Background: a robot arm stands on a short riser, and the riser is bolted to the top of a steel column. This piece closes the column and receives the riser. 150 are needed a year.

Requirements, from the column's axis:

- Below: fixed to a square tube, 200 mm outside, corner radius 16 mm.
- Above: the riser's flat floor, 200 mm square and 20 mm thick, held by four M12 x 40 screws from above on a 110 mm square.
- Two 10 mm locating pins at y ±55, x 0, stay in this piece when the riser comes off.
- Moment through the joint: 1,360 N m in any direction.
- The riser must sit flat, as any tilt is magnified at the tool 1.8 m away.

Two screws share the pull on one side: 1,360 / 0.11 / 2 = 6.2 kN each. Across a diagonal, one alone takes 8.7 kN. The M12 x 40 screws have 20 mm left below the riser's floor, so the plate is 20 mm thick and threaded right through. That uses their whole length and is well over one diameter.

The blank is S235 plate, laser cut to the tube's outline with its 16 mm corners, so the weld runs along an even edge. It is cut thicker than needed. Welding dishes it, and the top is faced to 20 mm afterwards. Only then are the threads and pin holes made, so they stand square to the finished face.

The pin holes are reamed for a press fit, which keeps the pins here. A 60 mm hole goes through the middle.

The part in CadQuery (millimetres):

```python
"""Column head."""

import cadquery as cq

PRESSED = -0.02

COLUMN_SIDE, COLUMN_R = 200, 16
PLATE_T = 20
RISER_PITCH = 110
MOUNT_DOWEL = (10, 30)

result = (
    cq.Workplane("XY")
    .box(COLUMN_SIDE, COLUMN_SIDE, PLATE_T, centered=(True, True, False))
    .edges("|Z")
    .fillet(COLUMN_R)
    .faces(">Z")
    .workplane(origin=(0, 0, PLATE_T))
    .hole(60)
    .rarray(RISER_PITCH, RISER_PITCH, 2, 2)
    .hole(12)
    .pushPoints([(0, RISER_PITCH / 2), (0, -RISER_PITCH / 2)])
    .hole(MOUNT_DOWEL[0] + PRESSED)
)
```
